- Holds two guide rods of an air slide to the machine base; one piece must serve both ends. 2,000 a year.
- Datum: inner face, midway between the rods; X outward, base on +Z.
- Rod ends at y ±23, z 0, reaching x 4.5: 15.47 mm diameter at −y, 15.97 mm at +y.
- Rod screws from outside: M12 shank, O-ring 12.9 mm across, head 18 × 7 bearing at x 7.5, not to stand out.
- Base face at z +21: M8 at y ±41 and 5 mm dowels at y ±29, all at x 7.5. Some users bolt on along X instead, M8 at y ±41, z 0.
- M14 × 1.5 stop screw at y 0, z −5, pushed outward with 3.7 kN; lock nut outside.
- Sensor rail on either side, y ±50: M3 at x 7.5, z −1.
- The load passes at z −19.

Nearly every feature is a hole at a set place, so the plate is a plain block, milled from 6061-T6 bar and anodised. Outline and rod seats are cut in one set-up, which keeps the seats true to the mounting face.

Thickness is 15 mm. The rod seat takes 4.5 mm and the screw head's recess 7.5 mm, which leaves a 3 mm web to be clamped between them. The stop's blow bends the plate between the rods: 3,700 × 46 / 4 over (37 − 14) × 15² / 6 is 49 MPa.

Height is 37 mm, so the lower edge at z −16 stays 3 mm clear of the passing load.

The seats are 15.5 and 16 mm, so the larger rod end cannot enter the smaller seat. The screw holes are 13 mm, and the O-ring passes them unsqueezed. An M3 hole in each side lets the same plate work at either end.

The part in build123d (millimetres):

```python
"""End plate. Origin on the inner face between the rods, X outward. The mounting face is +Z."""

import math
from collections import namedtuple
from build123d import *

Thread = namedtuple("Thread", "d pitch core")
M3 = Thread(3, 0.5, 2.5)
M8 = Thread(8, 1.25, 6.8)
STOP_THREAD = Thread(14, 1.5, 12.5)
EDGE = 0.3
DRILL_POINT = 140
REAM_STOCK, REAM_ROOM = 0.2, 1  # a reamed hole is drilled this much smaller and deeper
ROD_SIZE = 16
ROD_PITCH = 46
BODY_H = 38
PLATE_T, PLATE_W, PLATE_H = 15, 100, 37
PLATE_PROUD = 2  # the mounting face stands this far beyond the body
MOUNT_PITCH = 82
MOUNT_TAPPED, MOUNT_DRILLED = 12, 14.5
DOWEL_PITCH, DOWEL_D = 58, 5  # for ISO 2338 pins
DOWEL_DEPTH = 6
HEAD_RECESS_D, HEAD_SUNK = 18.5, 0.5
ROD_SEAT_DEPTH, ROD_SCREW_HOLE_D = 4.5, 13  # ISO 273 fine; the rod screw's O-ring passes it unsqueezed
SMALL_SEAT_D = 15.5  # one seat of each plate takes only a rod's small end, so that the rods must lie opposite ways round
STOP_DROP = 5  # below the rods
RAIL_SCREW_DROP = 1
ROD_HEAD_T = 7
ROD_SEATS = {-1: SMALL_SEAT_D, 1: ROD_SIZE}
HEAD_RECESS_DEPTH = ROD_HEAD_T + HEAD_SUNK
PLATE_TOP = BODY_H / 2 + PLATE_PROUD
SIDES = (-1, 1)


def half_section(*corners):
    """The (radius, z) outline of a round piece, ready to revolve about Z."""
    with BuildSketch(Plane.XZ) as outline:
        with BuildLine():
            Polyline(*corners, close=True)
        make_face()
    return outline.sketch


def point_length(d):
    """Length of a drill's point."""
    return d / 2 / math.tan(math.radians(DRILL_POINT / 2))


def plain_hole(d, depth, mouth=EDGE, pointed=False):
    """A hole down from z = 0 with a chamfered mouth."""
    r = d / 2
    with BuildPart() as hole:
        revolve(half_section((0, 0), (r + mouth, 0), (r, -mouth), (r, -depth), (0, -depth - pointed * point_length(d))), Axis.Z)
    return hole.part


def tapped_hole(thread, tapped, drilled=None):
    """A tapped hole down from z = 0, and the core hole beyond it."""
    with BuildPart() as hole:
        add(plain_hole(thread.d, tapped))
        if drilled:
            add(plain_hole(thread.core, drilled, pointed=True))
    return hole.part


def reamed_hole(d, depth, mouth=EDGE):
    """A blind H7 hole down from z = 0, and its pilot beyond it."""
    with BuildPart() as hole:
        add(plain_hole(d, depth, mouth))
        add(plain_hole(d - REAM_STOCK, depth + REAM_ROOM, pointed=True))
    return hole.part


def facing(side, x, y, z, turn=0):
    """A place whose Z looks along +x (side 1) or -x (side -1) and whose X looks up, then turned about its Z."""
    return Plane((x, y, z), x_dir=(0, 0, 1), z_dir=(side, 0, 0)).location * Rot(0, 0, turn)


def sideways(side, x, y, z):
    """A place whose Z looks along +y or -y."""
    return Plane((x, y, z), x_dir=(1, 0, 0), z_dir=(0, side, 0)).location


with BuildPart() as plate:
    with BuildSketch(Plane.YZ):
        with Locations((0, PLATE_TOP - PLATE_H / 2)):
            Rectangle(PLATE_W, PLATE_H)
    extrude(amount=PLATE_T)
    chamfer(plate.edges(), EDGE)

    # Rod seats, and the recesses for their screws' heads
    with Locations(*[facing(1, PLATE_T, s * ROD_PITCH / 2, 0) for s in SIDES]):
        add(plain_hole(HEAD_RECESS_D, HEAD_RECESS_DEPTH), mode=Mode.SUBTRACT)
        Hole(ROD_SCREW_HOLE_D / 2)
    for s, seat_d in ROD_SEATS.items():
        with Locations(facing(-1, 0, s * ROD_PITCH / 2, 0)):
            add(plain_hole(seat_d, ROD_SEAT_DEPTH), mode=Mode.SUBTRACT)

    # Threads through the broad face
    for side, x in ((-1, 0), (1, PLATE_T)):
        with Locations(facing(side, x, 0, -STOP_DROP)):
            add(tapped_hole(STOP_THREAD, PLATE_T / 2), mode=Mode.SUBTRACT)
        with Locations(*[facing(side, x, s * MOUNT_PITCH / 2, 0) for s in SIDES]):
            add(tapped_hole(M8, PLATE_T / 2), mode=Mode.SUBTRACT)

    # Mounting face
    with Locations((PLATE_T / 2, 0, PLATE_TOP)):
        with GridLocations(0, MOUNT_PITCH, 1, 2):
            add(tapped_hole(M8, MOUNT_TAPPED, MOUNT_DRILLED), mode=Mode.SUBTRACT)
        with GridLocations(0, DOWEL_PITCH, 1, 2):
            add(reamed_hole(DOWEL_D, DOWEL_DEPTH), mode=Mode.SUBTRACT)

    # A rail hole in each side, so that both plates are one piece
    with Locations(*[sideways(s, PLATE_T / 2, s * PLATE_W / 2, -RAIL_SCREW_DROP) for s in SIDES]):
        add(tapped_hole(M3, (PLATE_W - MOUNT_PITCH) / 2), mode=Mode.SUBTRACT)

result = plate.part
```
